This axle carries one load wheel of a 2 t driverless reach truck, and stands out sideways from the leg. Distances run outward from the web's outer face. The web is 20 thick with a 50 mm bore. The reach carriage's side pads pass its inner face with 0.3 of play, so neither axle nor weld may stand out there. Two 6212 bearings, 60 x 110 x 22, start at 14 and at 82 with a loose spacer between them, and a self-locking KM10 locknut (M50 x 1.5, 11 wide) clamps them from 104. A wheel cover bears on the axle's end at 128 and is held by one M10 screw. With the mast out and a full load, the wheel takes 30 kN at its middle, 63 from the web. It runs on indoor concrete; 300 axles a year.

The wheel's 30 kN bends the axle most at the web: 30 kN x 63 mm = 1.89 kN m. A spigot of 49.8 locates in the bore for the weld, and an 80 mm collar spreads the moment over the web's face. Even if the spigot bore it alone, the stress would be 156 MPa, which S355 stands. At the inner end of the bearing seat it is 69 MPa.

From the collar the diameters step down outward, but for one groove, so everything goes on from one end. A 70 mm shoulder sets the first bearing at 14. The seat is turned to 60 g6 (59.971 to 59.990), as the load stands still on the bearings' inner rings: they slide on, or at worst, 0.005 tight, go on with a light push. A seat of 60.01 would be 0.01 to 0.025 too big for them. It ends at 101, 3 short of the second bearing's face, and a 57 mm groove follows to 105, so the thread runs out there and the locknut comes up to the bearing. The nose is M60 x 2, just small enough for the bearings to pass, and takes a self-locking KM12 with a face of 73. A KM10's face is only 61 across, and the flat of the bearing's inner ring begins at 63, outside its rounded edge, so that nut would miss it. The locknut's designer is therefore asked for the KM12, 80 across, in place of the KM10. Last comes a plain 44 mm end with the tapped hole for the cover.

It is turned from bar. S355 welds well to the leg, and a centre hole in the inner end supports it on the lathe.

The part in CadQuery (millimetres):

```python
"""Stub axle."""

import cadquery as cq

HALF = 650  # outer face of the side plates
COVER_T = 6
OUTER_RAIL = (175, 66, 20)
LEG_IN = 450
LEG_WEB = LEG_IN + OUTER_RAIL[1]
AXLE_CENTRE = 8  # the centre hole in an axle's inner end
BEARING = (60, 110, 22)
BEARING_Y = 14
BEARING_GAP = 46
NUT_Y = BEARING_Y + 2 * BEARING[2] + BEARING_GAP
AXLE_END = HALF - COVER_T - LEG_WEB
# The bearings' seat is 60 g6; a groove parts it from the nose, which is threaded M60 x 2 for a KM12
AXLE_PROFILE = [
    (0, -20), (23.9, -20), (24.9, -19), (24.9, 0),
    (39, 0), (40, 1), (40, 7), (39, 8), (35, 8), (35, BEARING_Y),
    (29.99, BEARING_Y), (29.99, NUT_Y - 4), (28.99, NUT_Y - 3),
    (28.5, NUT_Y - 3), (28.5, NUT_Y + 1),
    (29.9, NUT_Y + 1), (29.9, AXLE_END - 9.5), (28.4, AXLE_END - 8),
    (22, AXLE_END - 8), (22, AXLE_END - 1), (21, AXLE_END), (0, AXLE_END),
]

result = (
    cq.Workplane("XZ")
    .polyline(AXLE_PROFILE)
    .close()
    .revolve(360, (0, 0, 0), (0, 1, 0))
    .faces(">Z")
    .workplane()
    .hole(10, 26)
    .faces("<Z")
    .workplane()
    .hole(AXLE_CENTRE, AXLE_CENTRE)
)
```
